A round probe card, 200 mm across and 1.6 mm thick, carries needles in a ring of 26 mm bore and 44 mm outside diameter under its centre. This part is bonded to the card's upper face and must keep the centre from rising more than 0.03 mm when the needles are pushed up with 60 N. Positions are x, y from the card's centre. Two clamps press down on it at (±93, 0). Test pins reach the card from above on sixteen radial lines 22.5° apart, the first along +x, between 44 and 100 mm diameter. A lead socket needs free room 28 mm wide from y = -66 outwards. Two 3 mm locating pins stand through the card at (-47, -81.5) and (0, 94). The operator lifts the card by two knobs with M5 studs 8 mm long. The need is 200 a year, for clean rooms.

The 1.6 mm card cannot carry 60 N across the 186 mm between clamps, so a disc of 6061-T6, 198 mm across and 12 mm thick, backs it.

At its narrowest the rim is 45 mm wide on one side and 14 mm at the notch. With 30 N on each over the whole span, 30 x 186³ / (48 x 69,000 x 144 x width) gives 0.009 and 0.029 mm, so the centre rises about 0.02 mm. At 6 mm thick it would be eight times that.

A hub of 26 to 44 mm sits right over the needle ring. Four spokes, 5 mm wide, join it to the rim. They are turned 11.25°, so each passes midway between two lines of test pins.

The notch is 32 mm wide and open at the edge. The pin holes are 4 mm, so that the card alone does the locating. Two M5 holes on opposite sides take the knobs.

It is milled from plate, which suits the windows' 3.5 mm corners, then tapped and black anodised.

CAD program (CadQuery, mm):

```python
"""Card stiffener. Bonded to the card. Its hub backs the needle ring, and four spokes between the pads lead the needles' force out to the clamps."""

import cadquery as cq

CARD_D = 200
CARD_PINS = [(-47, -81.5), (0, 94)]
NEEDLES = 16
CARD_BORE, CARD_STIFFENER, CARD_WINDOW, CARD_SPOKE, CARD_NOTCH, CARD_KNOBS = 26, (198, 12), (44, 100), 5, (16, -64), [(50, -55), (-50, 55)]

diameter, thickness = CARD_STIFFENER
upright = (True, True, False)

# The spokes part the ring into four windows, then the whole turns between the needles
windows = (
    cq.Workplane("XY")
    .circle(CARD_WINDOW[1] / 2)
    .circle(CARD_WINDOW[0] / 2)
    .extrude(thickness)
    .cut(cq.Workplane("XY").box(CARD_D, CARD_SPOKE, thickness, centered=upright))
    .cut(cq.Workplane("XY").box(CARD_SPOKE, CARD_D, thickness, centered=upright))
    .edges("|Z")
    .fillet(3.5)
    .rotate((0, 0, 0), (0, 0, 1), 180 / NEEDLES)
)

notch = (
    cq.Workplane("XY", origin=(0, (CARD_NOTCH[1] - CARD_D) / 2, 0))
    .box(2 * CARD_NOTCH[0], CARD_D + CARD_NOTCH[1], thickness, centered=upright)
    .edges("|Z")
    .fillet(6)
)

pins = cq.Workplane("XY").pushPoints(CARD_PINS).circle(4 / 2).extrude(thickness)
knobs = cq.Workplane("XY").pushPoints(CARD_KNOBS).circle(5 / 2).extrude(thickness)

stiffener = (
    cq.Workplane("XY")
    .circle(diameter / 2)
    .circle(CARD_BORE / 2)
    .extrude(thickness)
    .cut(windows)
    .cut(notch)  # for the socket
    .cut(pins)
    .cut(knobs)
)

result = stiffener
```
